A mobile robot's wheel arm swings up and down, and this part holds the two rubber buffers that end its travel; 2,000 are needed a year, for dry halls. It stands on the front of an upright 3 mm wall with four 6.6 mm holes, 37.3 mm apart across and 24 mm in height, and from the centre of that pattern the arm's tail (20 high, 24 thick) is level at height 0, while the buffers (20 mm across, 15 high, each with an M6 stud 10 long) sit 40 mm in front of the wall with their faces at +16 and −34 mm. The upper buffer takes up to 650 N when the fully laden robot is pushed sideways onto one wheel, the lower about 60 N when it is lifted, and from 27 mm to the outboard side the tyre comes within 56 mm of the wall.

Two buffers have to face each other across a moving tail, both held from one wall. A C of folded plate does that in one piece: laser-cut S235, 6 mm thick, two bends, zinc-plated.

The inner faces are 80 mm apart, which is the 50 mm between the buffers' faces plus 15 mm of rubber at each end. The tongues reach 52 mm from the wall, which backs the whole buffer with 2 mm to spare. The tyre allows little more: their outboard corners overlap it by 2 mm in width, so only the 4 mm left in front of them keeps the two apart. Tongues of 55 mm would leave 1 mm, which is less than a foam tyre and a folded plate vary by.

The 650 N acts 37 mm in front of the back plate's middle, so it bends the bracket with 24 N m. The weakest section is the back at the upper screw holes, where 46 mm of the 58 mm width is left: 24,050 / (46 × 6² / 6) = 87 MPa.

Strength alone would allow thinner plate. The 6 mm gives six turns of M6 thread, so wall screws and buffer studs go straight into the bracket and no nuts are needed behind the tail. These holes are drilled and tapped in a jig after folding, which keeps the buffers in line.

The model, in CadQuery:

```python
"""Stop bracket. +y is forward and z up; the wall's front is at y = -160, and the centre of its four holes at x = 0, z = 135."""

import cadquery as cq

BEND_R = {1.5: 1.5, 2: 2, 3: 4, 6: 6}  # inside radius by thickness

THICK = 6
BULKHEAD_Y = 160
FORK_GAP = 26.3
FORK_CHEEK = 11
TAIL_Z = 135
TAIL_H = 20
TAIL_DROP = 24
TAIL_RISE = 6
BUFFER_Y = -120
BUFFER_H = 15
STOP_LOW, STOP_HIGH = TAIL_Z - TAIL_H / 2 - TAIL_DROP - BUFFER_H, TAIL_Z + TAIL_H / 2 + TAIL_RISE + BUFFER_H

low, high, tip = STOP_LOW - THICK, STOP_HIGH + THICK, BUFFER_Y + 12  # the tip backs the whole buffer and stays 4 clear of the tyre

bracket = (
    cq.Workplane("YZ")
    .polyline([
        (tip, high),
        (-BULKHEAD_Y, high),
        (-BULKHEAD_Y, low),
        (tip, low),
        (tip, STOP_LOW),
        (-BULKHEAD_Y + THICK, STOP_LOW),
        (-BULKHEAD_Y + THICK, STOP_HIGH),
        (tip, STOP_HIGH),
    ])
    .close()
    .extrude(29, both=True)
)

# Inside bends, then outside bends
bracket = bracket.edges("|X").edges("<<Y[-2]").fillet(BEND_R[THICK])
bracket = bracket.edges("|X").edges("<Y").fillet(BEND_R[THICK] + THICK)

# Stop screws through the wall
bracket = (
    bracket.copyWorkplane(cq.Workplane("XZ", origin=(0, -BULKHEAD_Y, TAIL_Z)))
    .rarray(FORK_GAP + FORK_CHEEK, 24, 2, 2)
    .hole(6, 10)
)

# Buffer holes through both flanges
bracket = bracket.copyWorkplane(cq.Workplane("XY", origin=(0, BUFFER_Y, high))).pushPoints([(0, 0)]).hole(6)

result = bracket
```
